- Removable skin over the left rear corner of a tracked vehicle, above and behind the track.
- Datum: x rearward, y outward from the middle plane, z up from the ground.
- The next panel ends at x 2,559. Its outer face is at y 750 and slopes inward at 30° from level above z 680.
- A mounting rail's outer face is at y 747. Its M6 threads (x, z): (2,582, 612), (2,582, 660), (2,729, 612), (2,772, 590), (2,806, 655), (2,872, 443), (2,917, 366).
- The deck's edge slopes down outward at 30°, from y 701, z 705 to y 741, z 682. One M5 thread, square to this slope, starts on it at x 2,582, y 725.5.
- The tail plate ends at y 716. Its outer face runs from z 345 to 506 at x 2,966, then forward to x 2,826, z 705.
- The track reaches out to y 750. It turns round x 2,650, z 330 at a radius of 200 over its cleats.
- Stones, mud, knocks against posts.
- 40 a year.

This corner gets knocked, so the panel should be cheap to replace and held only by screws. It is one piece of 3 mm 5052 aluminium, laser cut and bent.

Three flanges fold from the upright face, each by 60°: one onto the deck's slope and two toward the tail plate. They turn the flat sheet into a stiff corner. The two rear flanges meet in an open seam, with 2.5 mm reliefs where bends come together, so no corner welding is needed. The deck flange ends at x 2,818, which leaves 1.1 mm to the inner corner of the upper rear flange. If it ran on to x 2,820, where the upright face has its corner, that inner corner would run 0.9 mm into its end, and the sheet couldn't be bent to this shape.

The rear flanges end at y 719 outside and, being cut square, at y 717.5 inside: 1.5 mm short of the tail plate, and level with its outer face to within 1.5 mm. The front edge starts at x 2,561, which leaves a 2 mm seam to the next panel. Seven 6.6 mm holes and one 5.5 mm hole give the screws enough play to line the seams up.

The model, in FreeCAD:

```python
"""Left tail panel. It lies at negative y: outward is -y here."""

import math
import FreeCAD as App
import Part
from FreeCAD import Vector

CLEAR = {3: 3.4, 4: 4.5, 5: 5.5, 6: 6.6, 8: 9, 10: 11, 12: 13.5, 16: 17.5}
BEND_R = {2: 3, 3: 5, 5: 8, 6: 10}  # inside radius for each thickness
TAIL_LOW_Z = 345
TAIL_Y = 716
WIDTH_Y = 750
PANEL_T = 3
PANEL_LOW_Z, PANEL_KNEE_Z, CHAMFER_ANGLE, SEAM_GAP = 594, 680, 30, 2
CHAMFER_SLOPE = math.tan(math.radians(CHAMFER_ANGLE))
SEAMS = (422, 1363, 1888, 2560)
SCREW_INSET, SCREW_ZS, CHAMFER_SCREW_Y = 22, (612, 660), 727
TAIL_PANEL = [(2723, PANEL_LOW_Z), (2754, 578), (2896, TAIL_LOW_Z), (2948, TAIL_LOW_Z), (2948, 500), (2820, PANEL_KNEE_Z)]
TAIL_SCREWS = [(2729, 612), (2772, 590), (2806, 655), (2872, 443), (2917, 366)]


def polar(radius, angle, centre=(0, 0)):
    return centre[0] + radius * math.cos(math.radians(angle)), centre[1] + radius * math.sin(math.radians(angle))


def shifted(line, by):
    """An open line moved to its left."""
    points = [Vector(px, pz, 0) for px, pz in line]
    ways = [(b - a).normalize() for a, b in zip(points, points[1:])]
    lefts = [Vector(-w.y, w.x, 0) for w in ways]
    moved = [p + (a + b) * (by / (1 + a.dot(b))) for p, a, b in zip(points, lefts[:1] + lefts, lefts + lefts[-1:])]
    return [(p.x, p.y) for p in moved]


def polygon_face(points):
    return Part.Face(Part.makePolygon(points + points[:1]))


def trimmed(wall, origin, way):
    """The part of a wall that lies ahead of a plane."""
    half = Part.makeBox(4000, 4000, 2000, Vector(-2000, -2000, 0))
    half.Placement = App.Placement(origin, App.Rotation(Vector(0, 0, 1), way))
    return wall.common(half).Solids[0]


def folded(facets, t, inside, relief=0):
    """Walls and bends of a faceted sheet. Each outer facet is folded from the first one that shares an edge with it; other shared edges are open seams."""
    facets = [[Vector(*p) for p in facet] for facet in facets]
    middles = [sum(f, Vector()) * (1 / len(f)) for f in facets]
    normals = [sum((a.cross(b) for a, b in zip(f, f[1:] + f[:1])), Vector()).normalize() for f in facets]
    normals = [n if n.dot(m - Vector(*inside)) > 0 else n * -1 for n, m in zip(normals, middles)]
    walls = [polygon_face(f).extrude(n * -t) for f, n in zip(facets, normals)]
    folds, bends = {}, []
    for j, facet in enumerate(facets):
        for i in range(j):
            edge = [p for p in facet if any((p - q).Length < 1e-3 for q in facets[i])]
            if len(edge) == 2:
                angle, along, cuts = normals[i].getAngle(normals[j]), (edge[1] - edge[0]).normalize(), []
                back = (t + 0.5 if j in folds else BEND_R[t] + t) * math.tan(angle / 2)
                for k in (i, j):
                    inward = normals[k].cross(along)
                    inward = inward * math.copysign(1, inward.dot(middles[k] - edge[0]))
                    cuts.append((edge[0] + inward * back, inward))
                    walls[k] = trimmed(walls[k], *cuts[-1])
                if j not in folds:
                    reliefs = [relief * (sum(any((p - q).Length < 1e-3 for q in f) for f in facets) > 2) for p in edge]
                    folds[j] = (i, angle, along, cuts, reliefs)
    for j, (i, angle, along, cuts, reliefs) in folds.items():
        spans = [[(v.Point - origin).dot(along) for v in walls[k].Vertexes if abs((v.Point - origin).dot(way)) < 1e-4]
                 for k, (origin, way) in zip((i, j), cuts)]
        start = cuts[0][0]
        a = start + along * (max(map(min, spans)) + reliefs[0])
        b = start + along * (min(map(max, spans)) - reliefs[1])
        end = polygon_face([a, b, b - normals[i] * t, a - normals[i] * t])
        bends.append(end.revolve(a - normals[i] * (BEND_R[t] + t), normals[i].cross(normals[j]), math.degrees(angle)))
    return walls + bends


x, y, lip = SEAMS[3] + SEAM_GAP / 2, -WIDTH_Y, -(TAIL_Y + 3)
foot, knee, top = [(px, y, pz) for px, pz in TAIL_PANEL[3:]]
rim = [(px, lip, pz) for px, pz in shifted(TAIL_PANEL[3:] + [(x, PANEL_KNEE_Z)], (y - lip) * CHAMFER_SLOPE)]
edge_y, edge_z = polar(52, CHAMFER_ANGLE, (y, PANEL_KNEE_Z))
end = top[0] - 2  # keeps the deck flange clear of the upper rear flange's inner corner
bend_y, bend_z = polar(4, CHAMFER_ANGLE, (y, PANEL_KNEE_Z))  # the step from top to end lies in the strip that the bend replaces

pieces = folded([[(x, y, PANEL_LOW_Z), *[(px, y, pz) for px, pz in TAIL_PANEL], (x, y, PANEL_KNEE_Z)],
                 [(x, y, PANEL_KNEE_Z), top, (end, bend_y, bend_z), (end, edge_y, edge_z), (x, edge_y, edge_z)],
                 [top, knee, rim[1], rim[2]], [knee, foot, rim[0], rim[1]]], PANEL_T, (2700, 0, 400), relief=2.5)
panel = pieces[0].multiFuse(pieces[1:]).removeSplitter()

# Screws through the upright face of the panel, as (x, z)
screw_x = SEAMS[3] + SCREW_INSET
panel_screws = [(screw_x, z) for z in SCREW_ZS] + TAIL_SCREWS
holes = [Part.makeCylinder(CLEAR[6] / 2, PANEL_T + 1, Vector(px, y, pz), Vector(0, 1, 0)) for px, pz in panel_screws]

# Screw through the chamfer
on_chamfer = Vector(screw_x, -CHAMFER_SCREW_Y, PANEL_KNEE_Z + (WIDTH_Y - CHAMFER_SCREW_Y) * CHAMFER_SLOPE)
holes.append(Part.makeCylinder(CLEAR[5] / 2, PANEL_T + 1, on_chamfer, Vector(0, CHAMFER_SLOPE, -1)))

result = panel.cut(holes)
Part.show(result)
```
